- Upright side member of a suspension arm: it joins the arm's top plate to the hinge tube below. Two work side by side on each arm.
- Datum: the bogie's swivel axis and the floor.
- Top plate: underside at 235 mm; at this side it extends from 62 to 219 mm from the swivel axis, measured lengthwise.
- Hinge tube: 32 mm outside, running across, 200 mm from the swivel axis and 52 mm above the floor.
- Room across: the turning bogie sweeps a radius of 178 mm; the chassis plate's inner face is 200 mm from the centre.
- Worst load: 800 N of wheel pull, in any direction, at the hinge's height, shared by two cheeks. The arm swings ±2.7°.
- Factory floor, dusty.
- 320 a year.

Sideways pull is the case that matters, because it bends a flat plate the weak way. Each cheek takes 400 N with a lever of 183 mm from hinge to top plate: 73 Nm. At the top, 145 mm long and 8 mm thick, that gives 47 MPa, well inside S235. Lengthwise pull is trivial by comparison.

That sum takes the lower end as free to turn, which is the safe side for the top. But the tube is welded into both cheeks and keeps their lower ends from turning, so up to half of the moment, 37 Nm, bends the plate at the tube. Just above the tube the plate is 56 mm wide, which gives 61 MPa, still well inside S235. So it may narrow on the way down: from 145 mm under the top plate to an eye of 22 mm radius round the tube. Straight edges run tangent to the eye.

The 8 mm also fits easily in the 22 mm between the bogie's sweep and the chassis. The cheek is laser-cut, with no machining. Its hole is 32.3 mm, so the tube slides through and can be lined up in the jig before both are welded.

CAD program (build123d, mm):

```python
"""Arm cheek. Reaches down from the arm to the pivot tube, outside the bogie's sweep; its x runs lengthwise from the swivel axis, its y up from the floor."""

import math
from build123d import *

def polar(radius, angle):
    return radius * math.cos(math.radians(angle)), radius * math.sin(math.radians(angle))


def moved(points, to):
    return [(x + to[0], y + to[1]) for x, y in points]


CROWN_Z = 206
CROWN_T = 10
EYE_R = 22
HUB_FLANGE_T = 6
RING_W = 15
RING_RECESS = 2
RING_Z = CROWN_Z + CROWN_T + HUB_FLANGE_T
ARM_Z = RING_Z + RING_W - RING_RECESS
HINGE_Y = 200
HINGE_Z = 52
ARM_CHEEK_T = 8
ARM_CHEEK_Y = (70, 215)
PIVOT_D = 32


def holes(diameter, points):
    """Round holes in the sketch that is being built."""
    with Locations(*points):
        Circle(diameter / 2, mode=Mode.SUBTRACT)


def outline(points, mode=Mode.ADD):
    """A polygon in the sketch that is being built, drawn anticlockwise."""
    area = sum(a[0] * b[1] - b[0] * a[1] for a, b in zip(points, [*points[1:], points[0]]))
    Polygon(*(points if area > 0 else points[::-1]), align=None, mode=mode)


def tangents(circles):
    """The straight runs (from, to) of a line drawn tight round these circles (centre, radius), which are listed anticlockwise."""
    runs = []
    for (a, r), (b, s) in zip(circles, [*circles[1:], circles[0]]):
        out = math.degrees(math.atan2(b[1] - a[1], b[0] - a[0]) - math.acos((r - s) / math.dist(a, b)))
        runs.append((*moved([polar(r, out)], a), *moved([polar(s, out)], b)))
    return runs


def eyed(corners_above, centre, radius):
    """Two corners, the left one first, and the points where lines from them touch an eye below."""
    runs = tangents([(corners_above[1], 0), (corners_above[0], 0), (centre, radius)])
    return [*runs[1], *runs[2]]


with BuildPart() as cheek:
    with BuildSketch():
        outline(eyed([(y, ARM_Z) for y in ARM_CHEEK_Y], (HINGE_Y, HINGE_Z), EYE_R))
        with Locations((HINGE_Y, HINGE_Z)):
            Circle(EYE_R)
        holes(PIVOT_D + 0.3, [(HINGE_Y, HINGE_Z)])
    extrude(amount=ARM_CHEEK_T)

result = cheek.part
```
